- One of three feet under a 3 kg bench heater that carries up to 30 N more: about 20 N on each foot.
- It fits against a flat steel floor with an M3 thread at the foot's centre. The flat ends 7.5 mm from that centre.
- A drain tube ends 4.6 mm below the floor. Liquid must run out freely, with at least 5 mm between tube and bench.
- The foot must not slip on a wet bench or let metal touch it.
- Water, 70% ethanol and the odd solvent spill; 5 to 40 °C.
- 12,000 a year.

Height comes first: 4.6 + 5 mm makes 9.6 mm the least, and I take 10.5 mm, which leaves 5.9 mm under the tube. EPDM grips the bench and stands water and ethanol, but hydrocarbons swell it and must be wiped off. It is compression moulded, parted at the top face.

The top is Ø15, which just fills the flat. The sides taper to Ø13.5 at the tip, so the foot leaves its cavity, and the tip's edge is rounded by 1 mm.

An M3 screw goes up through a Ø3.4 hole. Its head, Ø5.6 × 2.4 mm, clamps a 4 mm web and sits in a recess that widens from Ø7.2 to Ø7.8. It ends 10.5 − 4 − 2.4 = 4.1 mm above the bench, so steel never touches down. The ring of rubber round the recess is 2.9 to 3.6 mm thick, close to the web, which helps it cure evenly.

CAD program (build123d, mm):

```python
"""Foot."""

from build123d import *

BASE_Z = 10.5
FOOT_D, FOOT_TIP_D, FOOT_WEB = 15, 13.5, 4
CLEAR = 3.4
DOWN = (Align.CENTER, Align.CENTER, Align.MAX)
CUT = Mode.SUBTRACT

with BuildPart() as foot:
    Cone(FOOT_TIP_D / 2, FOOT_D / 2, BASE_Z, align=DOWN)
    fillet(foot.edges().group_by(Axis.Z)[0], 1)
    with Locations((0, 0, -FOOT_WEB)):
        Cone(3.9, 3.6, BASE_Z - FOOT_WEB, align=DOWN, mode=CUT)
    Hole(CLEAR / 2)

result = foot.part
```
